- On each flank of a driverless forklift a rectangular steel tube stands as a post, 80 mm wide and 30 mm deep with 3 mm walls. This part lies on its outer face and carries an emergency stop and a reset button.
- Datum: the top of the post's cap, and the post's centre line.
- Emergency stop: 163 mm down, for a 22.3 mm hole and panels up to 10 mm thick in all. Its nut is reached through an opening in the post's inner wall. Collar 56 mm across.
- Reset button: 236 mm down, thread M16 x 1, no nut. The post's outer wall has an 18 mm hole there, and its inner wall is closed.
- Load: a blow of the hand, about 500 N.
- Indoors, with dripping water; 400 a year.

The reset button decides this part. It has no nut, and nobody could reach one inside the closed post. The tube's 3 mm wall would give an M16 × 1 thread only three turns, so I add a 5 mm plate and cut the thread in that. With the wall behind it the stop button's panel is 8 mm thick, inside its 10 mm limit.

The plate is laser-cut from S235, welded to the post and painted with it. Its top is level with the post's cap. It is 416 mm high and 140 mm wide, and tapers at the foot to the post's 80 mm, so no square corner stands out there to catch a sleeve.

The holes are 22.3 mm for the stop and the M16 × 1 thread below it. Their centres are 73 mm apart, which leaves the collar clear of the reset button. A blow on either goes straight into the post behind.

CAD program (build123d, mm):

```python
"""Post plate. x = 0 is the post's centre line, y the height above the floor, with the top of the post's cap at y = 1705; z points out from the post's face."""

import math
from functools import cache
from build123d import *

SKIN_T = 5
POST = (80, 30)
POST_TOP = 1697
POST_STOP_Z = 1542
RESET_Z = 1469
PANEL_HOLE = 22.3  # IEC 60947-5-1 mounting hole
CUT = Mode.SUBTRACT


def outline(*corners):
    """A closed outline; a third number rounds that corner."""
    spots, ends = [Vector(c[0], c[1]) for c in corners], []
    for k, c in enumerate(corners):
        here = spots[k]
        back, on = (spots[k - 1] - here).normalized(), (spots[(k + 1) % len(spots)] - here).normalized()
        if len(c) > 2 and c[2]:
            half = math.acos(back.dot(on)) / 2
            leg = c[2] / math.tan(half)
            ends.append((here + back * leg, here + (back + on).normalized() * (c[2] / math.sin(half) - c[2]), here + on * leg))
        else:
            ends.append((here,))
    edges = []
    for this, following in zip(ends, ends[1:] + ends[:1]):
        if len(this) == 3:
            edges.append(Edge.make_three_point_arc(*this))
        if (this[-1] - following[0]).length > 1e-6:
            edges.append(Edge.make_line(this[-1], following[0]))
    face = Face(Wire(edges))
    return face if face.normal_at().Z > 0 else -face


def twin(*corners):
    """The corners of an outline that is symmetric about its upright axis, from those of its right half."""
    return [*corners, *[(-c[0], *c[1:]) for c in reversed(corners)]]


def holes(d, spots):
    """Round holes in the sketch that is open."""
    with Locations(*spots):
        Circle(d / 2, mode=CUT)


@cache
def make_post_plate():
    with BuildPart() as plate:
        with BuildSketch():
            add(outline(*twin((POST[0] / 2, 1289), (70, 1330, 10), (70, POST_TOP + 8, 6))))
            holes(PANEL_HOLE, [(0, POST_STOP_Z)])
            holes(16, [(0, RESET_Z)])
        extrude(amount=SKIN_T)
    return plate.part


result = make_post_plate()
```
